- Closes the outer side of a walking robot's shank, over a drive's electronics and cables.
- Measure down from the knee axis, and outward from the shank's reference plane.
- Upper seats: two M3 threads, 62 down, 51 ahead of and behind the middle, on a face 67 out.
- Lower seat: one M3 thread, 328 down, on the middle, on a face 10 out.
- The knee block is round at the top, with a radius of 62 about the knee axis, and 124 wide below it, narrowing to 112 at 194 down. The shin narrows to 83 wide at 320 down and ends at 336. Its outer side slopes from 62 out at 203 down to 10 out at 321 down.
- Inside, centred 125 down, round boards 68 across and the parts on them reach 75 out, and cables about 94 out.
- Loads: handling and light knocks. Dry rooms.
- It must come off without touching the drive.
- Two a year, one for each leg.

The cover has to bulge over the cables, round off over the knee and taper to the ankle. For two pieces a mould makes no sense, so it is sintered in PA12, then filled and painted.

The wall is 2.2 mm at the sides and 2.4 at the crown. The crown stands 98 mm out beside the drive, where its inside, at 95.6, clears the cables at 94, and falls to 37 at the lower end. It is pared to a flat band, 3 mm lower than the full oval would be. The top closes as a dome that follows the block's 62 mm radius. Along the block the rim stands 0.5 mm off the face, so the cover rests on its screw seats and not on its edge.

Three bosses reach in to the seats, with 6 mm under each sunk screw head. The piece is 412 mm long, so it is laid diagonally across the printer's bed.

The part in CadQuery (millimetres):

```python
"""Outer cover. The origin is on the knee axis, in the shank's reference plane; z points outward, and x down the shank until the piece is turned by DIAGONAL at the end.
BLOCK_OUT, SHIN_END, SHIN_FOOT and OUTER_SCREWS are in the shank's own axes, with y inward and z up."""

import math
import cadquery as cq

CLEAR = {3: 3.4, 4: 4.5, 5: 5.5, 6: 6.6, 8: 9}
SINK = {3: 6.2, 4: 7.6, 5: 9.2, 6: 11}  # counterbores for the heads of cap screws
KNEE_R = 62
BLOCK_OUT = -67
SHIN_END = -336
SHIN_FOOT = (41, -10, 55)
COVER_WALL, COVER_SEAT = 2.2, 6
OUTER_COVER = [(-62, 62, 67.5, 91, 3), (8, 62, 67.5, 95, 3), (60, 62, 67.5, 98, 3), (125, 61, 67.5, 98, 3), (194, 57, 67.5, 89, 2.8), (265, 51, 42, 67, 2.6), (330, 44, 15, 42, 2.5), (350, 42, 12, 36, 2.5)]
COVER_FLAT = 3  # the outer cover's crown is a flat band between two creases; its oval would stand so much higher
OUTER_SCREWS = [(-51, BLOCK_OUT, -62), (51, BLOCK_OUT, -62), (0, SHIN_FOOT[1], SHIN_END + 8)]


def arch(x, half, rim, crown, n):
    """Half a full oval across x, from rim up to crown, closed by a straight line."""
    turns = [k * math.pi / 400 for k in range(401)]
    fine = [cq.Vector(x, half * math.copysign(abs(math.cos(t)) ** (2 / n), math.cos(t)), rim + (crown - rim) * (abs(math.sin(t)) ** (2 / n) if 0 < k < 400 else 0)) for k, t in enumerate(turns)]
    run = [0]
    for a, b in zip(fine, fine[1:]):
        run.append(run[-1] + (b - a).Length)
    spots = [(sum(r <= s for r in run) - 1, s) for s in (run[-1] * k / 16 for k in range(1, 16))]
    points = [fine[0], *(fine[i] + (fine[i + 1] - fine[i]) * ((s - run[i]) / (run[i + 1] - run[i])) for i, s in spots), fine[-1]]
    ways = [cq.Vector(0, 0, way * run[-1] / 16) for way in (1, -1)]
    return cq.Wire.assembleEdges([cq.Edge.makeSpline(points, ways, parameters=list(range(17)), scale=False), cq.Edge.makeLine(fine[-1], fine[0])])


def even(rows, count=28):
    """Rows at even steps, on curves that pass through the given ones and never overshoot them."""
    steps = [math.hypot(b[0] - a[0], max(abs(v - u) for u, v in zip(a[1:4], b[1:4]))) for a, b in zip(rows, rows[1:])]
    rates = [[(v - u) / h for u, v in zip(a, b)] for a, b, h in zip(rows, rows[1:], steps)]
    slopes = [rates[0], *([2 * p * q / (p + q) if p * q > 0 else 0 for p, q in zip(a, b)] for a, b in zip(rates, rates[1:])), rates[-1]]
    out = []
    for i in range(count):
        s, k = i * sum(steps) / (count - 1), 0
        while k < len(steps) - 1 and s > steps[k]:
            s, k = s - steps[k], k + 1
        t, h = s / steps[k], steps[k]
        out.append([(1 + 2 * t) * (1 - t) ** 2 * a + t * (1 - t) ** 2 * h * p + t * t * (3 - 2 * t) * b + t * t * (t - 1) * h * q for a, b, p, q in zip(rows[k], rows[k + 1], slopes[k], slopes[k + 1])])
    return out


def shell_body(rows, nose, wall=0.0, dome=True):
    """A half body along x through rows (x, half width, rim, crown, fullness). Its first end closes over the depth nose, as a dome or with a rounded edge.
    With wall: the room inside it, open at the rim and at the far end."""
    rows = [(x, half - wall, rim - bool(wall), crown - 1.1 * wall, n) for x, half, rim, crown, n in rows]
    rows[-1] = (rows[-1][0] + 0.3 * bool(wall), *rows[-1][1:])
    (x, half, rim, crown, n), depth, end = rows[0], nose - wall, []
    for f in (0.2, 0.3, 0.4, 0.5, 0.6, 0.7, 0.8, 0.87, 0.93, 0.97, 0.99, 1):
        at, back = x + wall + depth * (1 - math.sqrt(1 - f * f)), depth * (1 - f)
        end.append((at, half * f, rim, rim + (crown - rim) * (0.25 + 0.75 * f), n) if dome else (at, half - back, rim, crown - back, n))
    return cq.Solid.makeLoft([arch(*row) for row in even(end + rows[1:])])


DIAGONAL = 45  # the long cover lies across the printer's bed


def cover_body(rows, flat, wall=0.0):
    """A shank cover's skin, or with wall the room inside it; with flat, so much is pared off its crown."""
    body = cq.Workplane(obj=shell_body([(x, half, rim, crown + flat, n) for x, half, rim, crown, n in rows], rows[0][1], wall))
    if flat:
        roof = [(x + 5 * (k == len(rows) - 1) - 5 * (k == 0), crown - 1.1 * wall) for k, (x, _, _, crown, _) in enumerate(rows)]
        body = body.cut(
            cq.Workplane("XZ")
            .spline(roof)
            .lineTo(roof[-1][0], 120)
            .lineTo(roof[0][0], 120)
            .close()
            .extrude(KNEE_R + 5, both=True)
        )
    return body


def shank_cover(rows, screws, flat=0):
    seats = [(-z, x, abs(y)) for x, y, z in screws]
    posts = cq.Workplane("XY").pushPoints(seats).cylinder(COVER_SEAT + 3, 4.5, centered=(True, True, False))
    return (
        cq.Workplane("XY")
        .pushPoints(seats)
        .cylinder(60, 5, centered=(True, True, False))
        .intersect(cover_body(rows, flat, COVER_WALL / 2))
        .union(posts)
        .union(cover_body(rows, flat).cut(cover_body(rows, flat, COVER_WALL)))
        .pushPoints([(x, y, z + COVER_SEAT + 50) for x, y, z in seats])
        .cboreHole(CLEAR[3], SINK[3], 50, 60)
    )


shell = shank_cover(OUTER_COVER, OUTER_SCREWS, COVER_FLAT)

result = shell.rotate((0, 0, 0), (0, 0, 1), DIAGONAL)
```
